Design the pad that rests on the left flank of the wearer's nose and carries a share of a 26 g pair of eyeglasses.

- It stands on the back of a cellulose acetate rim, in a pocket 0.6 mm deep and 19.6 mm long with 0.85 mm corners. The pocket is open at the rim's nasal edge and reaches 3.35 mm from it.
- Datum is the middle of that edge: the pocket runs 10 mm down and 9.5 mm up from it. The edge curves with a radius of 38 mm, and the pad should carry it on without a step.
- The nose's flank opens 25° rearward.
- It touches skin all day, with sweat, and should be hardly visible.
- 6,000 a year.

Clear acetate is the natural choice: it is kind to skin, hard to see, and fuses with the acetate rim when wetted with acetone, so no screw or arm is needed. The pad is routed from sheet.

Its foot is 3.3 x 19.5 mm, 0.05 mm clear of the pocket's walls. The nasal face rises square for 0.6 mm, flush with the rim's 38 mm curve, then splays 25° to lie on the nose.

The crest is 4.5 mm above the rim and sits 1 mm above the middle. There the splay has taken 2.1 mm of the width, so about 1.2 mm is left before rounding. The height falls to 0.4 mm at both ends, so the pad runs out into the rim. The crest's edges are rounded by 0.4 mm for the skin. The flat foot and the lack of undercuts suit a router.

CAD program (CadQuery, mm):

```python
"""Left nose pad.

The origin is the middle of the rim's nasal edge, on the pocket's floor.
X points away from the nose, Y down along the edge and Z rearward.
"""

from math import radians, tan
import cadquery as cq

CORNER_R = 0.8
PAD_R = 38
PAD_W, PAD_SPLAY, PAD_ROUND = 3.3, 25, 0.4  # the face opens rearward with the flank of the nose
PAD = [(-10, 0.4), (-4, 3.4), (2.5, 4.4), (6, 3), (9.5, 0.4)]
PAD_FOOT = 0.6

pad_foot = (
    cq.Workplane("XY", origin=(-PAD_W, -PAD[-1][0], 0))
    .box(2 * PAD_W, PAD[-1][0] - PAD[0][0], 2 * PAD_W, centered=False)
    .edges("|Z")
    .fillet(CORNER_R)
)

# the nasal face carries on the rim's edge, and then splays
nasal_face = (
    cq.Workplane("XZ")
    .polyline([
        (0, 0),
        (PAD_R, 0),
        (PAD_R, 2 * PAD_W),
        ((2 * PAD_W - PAD_FOOT) * tan(radians(PAD_SPLAY)), 2 * PAD_W),
        (0, PAD_FOOT),
    ])
    .close()
    .revolve(360, (PAD_R, 0, 0), (PAD_R, 1, 0))
)

pad = (
    cq.Workplane("YZ")
    .spline([(-along, PAD_FOOT + high) for along, high in PAD])
    .lineTo(-PAD[-1][0], 0)
    .lineTo(-PAD[0][0], 0)
    .close()
    .extrude(PAD_W)
    .intersect(nasal_face)
    .intersect(pad_foot)
)

result = pad.faces("%EXTRUSION").edges().fillet(PAD_ROUND)
```
